This piece is the visible outer half of a serving robot's left upper arm. It meets an inner half on a flat parting plane; both follow an outline 72 mm wide with round ends about the shoulder and elbow axes, 213 mm apart. Measured outward from the parting plane, the shoulder shaft and the elbow pin both end at 21 mm on those axes, each with an M5 thread. Between them runs a steel link, up to 32 mm wide and 13.5 mm out, and the shaft's nut reaches 20.5 mm. The forearm points forward from the elbow, extends 20 mm out from the plane and swings from 5 degrees above square to 50 below. At the elbow it reaches 30 mm above the axis and 31 mm below it. As it swings down, its round knuckle, of 32.5 mm radius about the axis, turns into the cover's round end, and its hood, of 45.5 mm, turns out of the cover's front above the forearm; both are 17 mm out. A shutter on the link stands behind the cover's front wall, 33 mm ahead of the link's middle and 16 mm out, from 38 to 74 mm above the elbow. Guests touch and bump the arm. We need 25 a year.

Only 25 a year of a handed, closed shape with an opening and inner seats: nylon powder printing in PA12 makes it without a tool, and sanding and gloss paint give the visible face.

The half is 25 mm deep with a 2.5 mm wall, so the link and nut fit inside. The wall clears the shutter by 0.4 mm and the knuckle by 0.7 mm, so it can't grow inward there. Its outer edge is rounded by 10 mm, since guests touch it. Two round seats inside land on the ends of shaft and pin at 21 mm, with 5.5 mm holes for the M5 screws. The screws thus clamp the cover onto steel at both axes, and the wall between the axes takes none of their load. The 4 mm of nylon under each head takes all of it, so the screws get only 1 N m, with thread lock: that is about 1000 N, or 29 MPa on the 34 mm² of the elbow pin's end, where the usual 5 N m would crush the seat.

At the elbow the front is cut away from 34 mm above the axis down and round to 28 degrees behind the lowest point. The cut is 21 mm deep, which leaves the forearm 1 mm at its side.

The model, in CadQuery:

```python
"""Left outer arm cover.

The origin is on the shoulder axis in the parting plane; x looks outward, y rearward and z up.
ARM_X, SHAFT_END, LINK_X and ARM_HUB_X count from the robot's middle, so ARM_X is taken off them.
"""

import math
import cadquery as cq

UPPER_ARM = 213  # shoulder to elbow
ARM_X = 209  # middle of each arm
SHAFT_END = 230
ELBOW_OPENING = 28  # degrees behind the lowest point
ELBOW_TOP = 34  # of the opening in the upper arm
ARM_R = 36  # ends of the upper arm
ARM_T = 50  # its width
ARM_EDGE = 10
SHELL = 2.5  # wall of the sintered shells
FOREARM = [(14, 20, -31, 30, 3.5, 3.5, 0), (60, 20, -24, 30, 3.4, 3.4, 0), (150, 19.5, -6, 29, 3, 3, 0), (225, 19, 3, 28, 3, 3, 0)]
CLEAR = {3: 3.4, 4: 4.5, 5: 5.5, 6: 6.6, 8: 9}
PARTING = 0.15  # the cover's rim stands this far off the parting plane


def tan(angle):
    return math.tan(math.radians(angle))


def arm_body(wall):
    """The outer half of the arm, inset by the wall."""
    radius = ARM_R - wall
    return (
        cq.Workplane("YZ", origin=(PARTING, 0, -UPPER_ARM / 2))
        .slot2D(UPPER_ARM + 2 * radius, 2 * radius, 90)
        .extrude(ARM_T / 2 - wall - PARTING)
        .faces(">X")
        .edges()
        .fillet(ARM_EDGE - wall)
    )


gap = [(0, 0), (0, ELBOW_TOP), (-50, ELBOW_TOP), (-50, -50), (50 * tan(ELBOW_OPENING), -50)]
opening = (
    cq.Workplane("YZ", origin=(0, 0, -UPPER_ARM))
    .polyline(gap)
    .close()
    .extrude(FOREARM[0][1] + 1)
)
cover = arm_body(0).cut(arm_body(SHELL)).cut(opening)

seats = cq.Workplane("YZ", origin=(SHAFT_END - ARM_X, 0, 0)).pushPoints([(0, 0), (0, -UPPER_ARM)])
cover = cover.union(seats.circle(14 / 2).extrude(2, combine=False))
cover = cover.cut(seats.circle(CLEAR[5] / 2).extrude(ARM_T, combine=False))

result = cover
```
